Guests take their drinks from this tray, carried by a robot; staff lift it off and wash it by hand after each shift.
- Load: 10 kg anywhere between the strips that it lies on, or eight paper cups in two rows, each 75 mm wide at the top and 53 mm at the foot.
- It lies loose on two strips, 15 × 260 mm, running fore and aft 120 mm left and right of its centre.
- Under the strips is a metal plate, 392 × 276 mm, that should not show from above.
- A flat locating frame, 158 × 188 mm outside, will be bonded under its middle, so the underside must be flat there.
- Spilled drink should stay on it, and fingers must find a grip.
- 150 a year.

Four 75 mm cups in a row need 300 mm, and two rows 150 mm; I allow room for loose placing and for plates. The flat floor inside is about 400 × 288 mm, and the whole tray 436 × 324 mm with 42 mm corners.

It is formed from ABS sheet, 2.7 mm thick: light, smooth and easy to wash. The sides slope at about 45 degrees, so the tray leaves its tool freely and has no sharp corner to hold dirt. At 15 mm high they keep a spill in, yet cups are easy to grasp. The rim turns outward by 5 mm for the fingers.

The worst load is 10 kg in the middle, between strips 240 mm apart: 98 × 240 / 4 = 5.9 N m. The flat floor alone would see 17 MPa, and the sloping sides stiffen it further. Underneath, the floor measures 402 × 290 mm and covers the metal plate by 5 mm or more all round.

The model, in CadQuery:

```python
"""Tray."""

import cadquery as cq

TRAY = (436, 324, 42)
TRAY_H = 15
TRAY_T = 2.7
TRAY_RIM = 5
TRAY_SLOPE = 12


def tray_dish(wall=0):
    """The tray's hollow as a full body, up to the underside of its rim, or one wall further in and up."""
    length, width, corner = TRAY
    outlines = []
    for z, inset in ((wall, TRAY_RIM + TRAY_SLOPE + 0.4 * wall), (TRAY_H - TRAY_T + wall, TRAY_RIM + 0.4 * wall)):
        outline = cq.Sketch().rect(length - 2 * inset, width - 2 * inset).vertices().fillet(corner - inset)
        outlines.append(outline.moved(cq.Location(cq.Vector(0, 0, z))))
    return cq.Workplane("XY").placeSketch(*outlines).loft(ruled=True)


outside, inside = tray_dish(), tray_dish(TRAY_T)
length, width, corner = TRAY
rim = (
    cq.Workplane("XY")
    .workplane(offset=TRAY_H - TRAY_T)
    .rect(length, width)
    .extrude(TRAY_T)
    .edges("|Z")
    .fillet(corner)
)
tray = outside.union(rim).cut(inside)
mouth = tray.faces(">Z").val().innerWires()[0].Edges()
tray = tray.newObject(mouth).fillet(TRAY_T)

result = tray
```
